A servo rotor of 0.37 kg turns at 5,000 rpm and has to be balanced to grade G2.5, by drilling. Its sheet core and magnets must not be touched, so each end of the core needs some metal that may be drilled: two pieces a rotor, 60,000 a year.

The piece sits on the shaft's 16.03 mm knurled seat, flat against the core. The magnets lie round the core between radius 12.1 and 15.05, and are dropped in from the side between the two pieces, which keep them from creeping along it. A band round the magnets measures 30.3 mm, and the finished rotor must pass through a 31.2 mm bore. In front, the shaft's shoulder stands 2 mm from the core; behind the core the seat runs on for 2.4 mm. Don't lead the magnets' flux round their ends.

Steel would short the magnets' ends, so the ring is brass: non-magnetic, heavy and easy to drill.

G2.5 at 524 rad/s allows 2.5 / 524 = 0.0048 mm of offset, or 1.8 g mm for this rotor. The holes must not go through, as the core and the magnets lie right behind the ring. A 3 mm drill with a 118 degree point, stopped when its tip is 1.6 mm deep, leaves 0.4 mm of brass and takes out 0.06 g. At a radius of 12 mm that corrects 0.7 g mm. Five such holes side by side, 20 degrees apart, correct 3.2 g mm at each end of the core, so 2 mm is thick enough.

The outside is 29.5 mm. It covers nearly the whole end of each magnet but stays below their 30.1 mm circle, so the band can be wound without touching it.

The 16 mm bore presses onto the seat with 0.03 mm of grip, and a 0.4 mm chamfer on one side leads it on. A flat ring like this is blanked from strip in one stroke, after which the bore is sized and chamfered.

The part in FreeCAD (millimetres):

```python
"""Balance ring."""

import FreeCAD as App
import Part
from FreeCAD import Vector

LEAD_IN = 0.4
CORE_BORE = 16
RING_D, RING_T = 29.5, 2


def edges_at(part, z):
    return [e for e in part.Edges if abs(e.BoundBox.ZMin - z) < 1e-4 and abs(e.BoundBox.ZMax - z) < 1e-4]


def plain_ring(d, bore, length):
    return Part.makeCylinder(d / 2, length).cut(Part.makeCylinder(bore / 2, length))


ring = plain_ring(RING_D, CORE_BORE, RING_T)
bore_edge = min(edges_at(ring, RING_T), key=lambda e: e.Curve.Radius)
ring = ring.makeChamfer(LEAD_IN, [bore_edge])

result = ring
Part.show(result)
```
